On a drone's folding propeller, two blades turn on upright pins pressed into the hub below. This part ties the pins' upper ends together.

Take the tops of the hub's two towers as the datum plane. The towers are centred 25 mm each side of the rotor's axis, each 11 x 24 mm, with an M5 thread. The pins are 8 mm thick, 44 mm each side of the axis, and end 3.8 mm above the plane with a 0.8 mm chamfer. Over each blade root lies a shim, 0.2 mm below the plane. On it goes a wave washer, 21.7 mm outside, which must be squeezed to 0.8 mm for the right friction.

At full speed each blade pulls outward with about 2.4 kN, half of it through this part. It spins at 4,100 rpm in spray. 2,400 a year.

The two blades pull against each other, so this is a tie bar in tension. Each pin brings 1.2 kN, on only about 2.4 mm of full-diameter height: 1,200 / (8 x 2.4) = 63 MPa. I choose 7075 so that the sockets do not wear oval.

A rib 17 mm wide and 7 mm thick runs straight from pin to pin. At the screws, the weakest place, 67 mm² remain, so the tension is 18 MPa. Round each pin the rib widens to a 24 mm pad, only 3.5 mm thick, which covers the wave washer and saves weight far from the axis.

The sockets are 8.05 mm wide and 4.5 mm deep, so the plate slips over the pins and rests on the towers, not on the pin ends. A 22 mm recess, 0.6 mm deep, adds to the 0.2 mm gap and gives the washer its 0.8 mm. The screw heads are sunk by 3 mm. Both sockets are bored in one set-up, as their spacing must match the hub.

The part in CadQuery (millimetres):

```python
"""Blade plate."""

import cadquery as cq

CLEAR = {3: 3.4, 4: 4.5, 5: 5.5, 6: 6.6}
PIVOT_R = 44
PIVOT_D = 8
HUB_W = 24
TOWER_X = 25
BLADE_PLAY = 0.2
FRICTION_WASHER = (21.7, 16.5, 0.8)
TOP_PLATE_T, TOP_PAD_T, TOP_RIB_W = 7, 3.5, 17

PIVOTS, TOWERS = [(side * PIVOT_R, 0) for side in (1, -1)], [(side * TOWER_X, 0) for side in (1, -1)]
PIVOT_SLIP = PIVOT_D + 0.05
PIVOT_SOCKET = 4.5
SPRING_RECESS = (FRICTION_WASHER[0] + 0.3, FRICTION_WASHER[2] - BLADE_PLAY)
HEAD_RECESS = (10, 3)


def top_rib(height):
    return cq.Workplane("XY").slot2D(2 * PIVOT_R + TOP_RIB_W, TOP_RIB_W).extrude(height)


top_plate = (
    top_rib(TOP_PAD_T)
    .pushPoints(PIVOTS)
    .circle(HUB_W / 2)
    .extrude(TOP_PAD_T)
    .edges("|Z")
    .filter(lambda e: abs(e.Center().y) > 1)
    .fillet(7)
)

top = (
    top_plate.union(top_rib(TOP_PLATE_T))
    .copyWorkplane(cq.Workplane("XY"))
    .pushPoints(PIVOTS)
    .circle(PIVOT_SLIP / 2)
    .cutBlind(PIVOT_SOCKET)
    .pushPoints(PIVOTS)
    .circle(SPRING_RECESS[0] / 2)
    .cutBlind(SPRING_RECESS[1])
    .copyWorkplane(cq.Workplane("XY", origin=(0, 0, TOP_PLATE_T)))
    .pushPoints(TOWERS)
    .cboreHole(CLEAR[5], HEAD_RECESS[0], HEAD_RECESS[1])
)

result = top
```
